- Closes the front of a robot's wrist: clamps the last reducer to the wrist and carries the seal round the turning tool flange.
- Datum: front of the reducer's flange, z = 0, positive toward the tool.
- Reducer: flange 62 mm in diameter, standing 6 mm out of the wrist's face; body 50 mm in diameter up to z = 13.
- Ten 3.4 mm holes on a 56 mm circle, 36° apart, starting on the horizontal. Behind eight of them the wrist has M3 threads from z = −10.5, 6.5 mm deep; behind the two on the horizontal it has none.
- Tool flange: 40 mm in diameter, face at z = 26. Stay at least 5 mm behind that face.
- Seal: 40 × 47 × 4.
- A zeroing gauge needs a 4 mm hole 30 mm above the axis.
- The reducer reacts with 23 N·m at peak. Coolant and chips.
- 2,000 a year.

The pilot and the seal bore are round and on one axis, so I turn the cap from 6061-T6, then drill it, tumble it and paint it black, with the bores, the holes and the face that meets the reducer masked: paint would use up the pilot's sliding fit.

It is a stepped ring of 71 mm outside diameter. A skirt with a 62 mm bore slides over the reducer's flange and centres the cap. It stops 0.4 mm short of the wrist, so all the clamping force goes into the reducer. Flange sealant between cap and reducer keeps out the coolant that gets in through this gap and the screw holes. Inside, 50.6 mm clears the body, with 0.5 mm of air in front of it. The 47 mm seal bore is 4.5 mm deep, and the front lies at z = 18, 8 mm behind the tool's face.

Eight screws pass through cap and reducer into the wrist; the two places without thread are left out. Their 3.5 mm counterbores sink the heads by 0.5 mm. The gauge hole is reamed 5 mm deep, midway between the two top screws.

The part in build123d (millimetres):

```python
"""Wrist cap."""

import math
from collections import namedtuple
from build123d import *

ORIGIN = (0, 0)
TOP = Plane.XY
LEAD = 0.5
WRIST_HALF = 26
WRIST_FACE = 48
CAP_D = 71
CAP_FRONT = 72
Reducer = namedtuple("Reducer", "flange_d flange body_d body circle count screw out_d out_circle out_count out_screw "
                                "pilot_d cup_d race_d cup wave shaft bore size ratio grams")
REDUCER = {"J1": Reducer(85, 8, 82, 30, 77, 12, 4, 64, 102, 12, 4, 62, 64, 82, 14, 11, 35, 27, 25, 50, 2100),
           "J2": Reducer(104, 7, 85, 35, 95, 12, 4, 60, 35, 8, 8, 70, 60, 60, 18, 11, 12, 0, 25, 100, 1500),
           "J3": Reducer(80, 7, 65, 27, 73, 12, 3, 48, 32, 8, 5, 56, 48, 48, 14, 11, 12, 0, 20, 80, 850),
           "J4": Reducer(80, 7, 67, 18, 74, 12, 3, 46, 36, 8, 4, 54, 46, 58, 8, 7, 25, 19, 17, 50, 790),
           "J5": Reducer(62, 10.5, 50, 13, 56, 10, 3, 36, 20, 8, 3, 43, 42, 42, 4, 7, 8, 0, 17, 80, 460),
           "J6": Reducer(62, 10.5, 50, 13, 56, 10, 3, 36, 29, 6, 3, 43, 42, 42, 4, 7, 8, 0, 17, 50, 460)}
SEAL = {"J1": (160, 172, 7), "J2": (85, 95, 6), "J3": (65, 75, 6), "J4": (70, 85, 6), "J5": (50, 58, 4), "J5 stub": (40, 50, 4),
        "J6": (40, 47, 4), "support": (45, 52, 4), "input 12": (12, 19, 3), "input 8": (8, 14, 3), "cross shaft": (8, 16, 5)}
J6_SEAT = 43.5
J6_SHOULDER = J6_SEAT + REDUCER["J6"].flange
CAP_COUNTERBORE = 3.5
GAUGE = 4
GAUGE_DEEP = 5
ZERO_HOLE = {"J2": (43.5, 95), "J3": (37.5, 30), "J5": (29.5, 0), "J6": (30, 90)}


def polar(radius, angle, centre=ORIGIN):
    return centre[0] + radius * math.cos(math.radians(angle)), centre[1] + radius * math.sin(math.radians(angle))


def bolt_circle(diameter, count, start=0, centre=ORIGIN):
    return [polar(diameter / 2, start + 360 * k / count, centre) for k in range(count)]


def chamfered(profile):
    """(radius, z) points of a half section given as (diameter, z) corners; a third number chamfers that corner."""
    spots, points = [Vector(p[0] / 2, p[1]) for p in profile], []
    for k, p in enumerate(profile):
        beside = (spots[k - 1], spots[(k + 1) % len(spots)])
        points += [spots[k] + (q - spots[k]).normalized() * p[2] for q in beside] if len(p) > 2 else [spots[k]]
    return [(p.X, p.Y) for p in points]


def half_section(profile):
    return Face(Wire.make_polygon([(r, 0, z) for r, z in chamfered(profile)]))


def revolved(profile, place=Location()):
    return place * Solid.revolve(half_section(profile), 360, Axis.Z)


class Drilled(namedtuple("Drilled", "name d spots top deep kind", defaults=["through"])):
    """Holes; kind: through, flat (spot face, counterbore) or reamed."""

    def pilot(self):
        """The stock drill that goes before the reamer."""
        return round(self.d - 0.2, 1) if self.d < 13 else round(self.d) - 0.25

    def solids(self):
        pilot, floor = self.pilot(), self.top - self.deep
        point = [(0, floor - 1 - 0.18 * pilot), (pilot, floor - 1), (pilot, floor)] if self.kind == "reamed" else [(0, floor)]
        return [revolved([*point, (self.d, floor), (self.d, self.top), (0, self.top)], Pos(*at)) for at in self.spots]


def machine(setups):
    """Cuts the features of each (plane, features) from the piece that is being built."""
    for plane, features in setups:
        for feature in features:
            add([plane.location * solid for solid in feature.solids()], mode=Mode.SUBTRACT, clean=False)


def flange_spots(joint, centre=ORIGIN):
    return bolt_circle(REDUCER[joint].circle, REDUCER[joint].count, CLOCK[joint], centre)


J2_BELT_ANGLE = 55.3
CLOCK = {"J1": 15, "J2": J2_BELT_ANGLE, "J3": 15, "J4": 15, "J5": 18, "J6": 0}  # angle of each reducer's first screw hole, in degrees
CAP_SPOTS = [(u, v) for u, v in flange_spots("J6") if abs(u) < WRIST_HALF]  # the eight that lie over the wrist body
CAP_TOP, CAP_SKIRT = CAP_FRONT - J6_SHOULDER, WRIST_FACE + 0.4 - J6_SHOULDER
WRIST_CAP = [(REDUCER["J6"].flange_d, CAP_SKIRT, LEAD), (CAP_D, CAP_SKIRT, LEAD), (CAP_D, CAP_TOP, 2), (SEAL["J6"][1], CAP_TOP, 0.3),
             (SEAL["J6"][1], REDUCER["J6"].body + 0.5), (REDUCER["J6"].body_d + 0.6, REDUCER["J6"].body + 0.5),
             (REDUCER["J6"].body_d + 0.6, 0), (REDUCER["J6"].flange_d, 0)]
WRIST_CAP_CUTS = [(TOP, [Drilled("counterbores", 6, CAP_SPOTS, CAP_TOP, CAP_COUNTERBORE, "flat"),
                         Drilled("screws", 3.4, CAP_SPOTS, CAP_TOP - CAP_COUNTERBORE, CAP_TOP - CAP_COUNTERBORE),
                         Drilled("zeroing hole", GAUGE, [polar(*ZERO_HOLE["J6"])], CAP_TOP, GAUGE_DEEP, "reamed")])]


def point(place, x=0, y=0, z=0):
    return [round(v, 3) for v in (place * Pos(x, y, z)).position]


profile = WRIST_CAP
setups = WRIST_CAP_CUTS

with BuildPart() as piece:
    revolve(half_section(profile), Axis.Z)
    machine(setups)

result = piece.part
```
